At the end of a robot's arm link, this housing holds the wrist's crossed roller bearing and the shaft seal above it. Measure from the wrist axis and the link's rim plane. The link has a 125 mm bore, 15 mm deep, and M4 threads on a 134 mm circle, six of them at 40 degree pitch round its outer end; a lid leaves a 144.7 mm circle free. The bearing is 95 mm outside and 15 mm wide, with eight M4 screws on 83 mm through its outer ring; the seal is 95 mm outside and 7 mm wide. A pulley turns 17 mm below the rim, its 58 mm hub rises through the housing, and the hand passes 25 mm above. Hand and load tilt the wrist with about 75 N m. Eighty a year, for a cleanroom.

Everything here is round about one axis, and the bearing needs a true bore and a square shelf. So I turn the housing from 6061-T6 and paint only its outside.

A 124.97 mm spigot centres it in the link and reaches 14 mm down, 3 mm short of the pulley. Above the rim it is 143.7 mm across, inside the lid's cut-out, and 16 mm high; with 4 mm screw heads on top, 5 mm remain under the hand.

One 95 mm bore, 22 mm deep, takes bearing and seal in line. The bearing rests on a shelf 8 mm thick with eight M4 threads. The shelf's 73 mm opening clears the hub by 7.5 mm.

Six M4 screws hold the housing, all on the side away from the lid. With 75 N m lifting the unscrewed side, the housing pivots on its far edge and the nearest screws see about 0.37 kN each, which M4 carries.

CAD program (FreeCAD, mm):

```python
"""Wrist housing. z = 0 is the link's underside, 67 mm below its rim; x points away from the lid."""

import FreeCAD as App
import Part
from FreeCAD import Vector
from math import cos, radians, sin, tan


def row(count, pitch, middle=0):
    return [middle + (k - (count - 1) / 2) * pitch for k in range(count)]


def polar(radius, angles, centre=(0, 0)):
    return [(centre[0] + radius * cos(radians(a)), centre[1] + radius * sin(radians(a))) for a in angles]


def bolt_circle(diameter, count, start=0, centre=(0, 0)):
    return polar(diameter / 2, [start + 360 * k / count for k in range(count)], centre)


def level(points, z):
    return [Vector(x, y, z) for x, y in points]


CLEARANCE = {3: 3.4, 4: 4.5, 5: 5.5, 6: 6.6, 8: 9, 10: 11, 12: 13.5, 16: 17.5}
PILOT_PLAY = 0.03
LEAD_IN = 0.5
DRAFT = 1
WRIST_D = 146
OUTER_HEIGHT = 67
WRIST_RING = dict(bore=35, rollers=66, outside=95, width=15, inner=45, outer=83, screw=4, sink=4.4)
WRIST_TOP = 83
WRIST_SPIGOT = 125
SHELF = 8
SEAL = 7
WRIST_SCREWS = polar(67, row(6, 40))


def holes(shape, d, depth, points):
    return shape.cut([Part.makeCylinder(d / 2, depth, point - Vector(0, 0, depth)) for point in points])


def polygon(points):
    return Part.Face(Part.makePolygon(points + points[:1]))


def turned(*corners):
    """Revolves a section of (diameter, z) corners about z; a third number is that corner's chamfer."""
    points = []
    for before, here, after in zip(corners[-1:] + corners[:-1], corners, corners[1:] + corners[:1]):
        p = Vector(here[0] / 2, 0, here[1])
        ways = [(Vector(q[0] / 2, 0, q[1]) - p).normalize() for q in (before, after)]
        points += [p + way * here[2] for way in ways] if len(here) > 2 else [p]
    return polygon(points).revolve(Vector(0, 0, 0), Vector(0, 0, 1), 360)


def rim(d, height):
    """A link's diameter at its rim."""
    return round(d - 2 * height * tan(radians(DRAFT)), 1)


def bearing_housing(ring, outside, spigot, rim_z, top):
    """Sits on a link's rim and holds the outer ring of a crossed roller bearing, and the seal above it."""
    shelf, spigot = top - SEAL - ring["width"], spigot - PILOT_PLAY
    body = turned(
        (ring["rollers"] + 7, shelf - SHELF, LEAD_IN),
        (spigot, shelf - SHELF, LEAD_IN),
        (spigot, rim_z),
        (outside, rim_z),
        (outside, top, 1),
        (ring["outside"], top, LEAD_IN),
        (ring["outside"], shelf),
        (ring["rollers"] + 7, shelf),
    )
    return holes(body, ring["screw"], SHELF, level(bolt_circle(ring["outer"], 8), shelf))


part = bearing_housing(WRIST_RING, rim(WRIST_D, OUTER_HEIGHT), WRIST_SPIGOT, OUTER_HEIGHT, WRIST_TOP)
part = holes(part, CLEARANCE[4], WRIST_TOP - OUTER_HEIGHT, level(WRIST_SCREWS, WRIST_TOP))

result = part
Part.show(result)
```
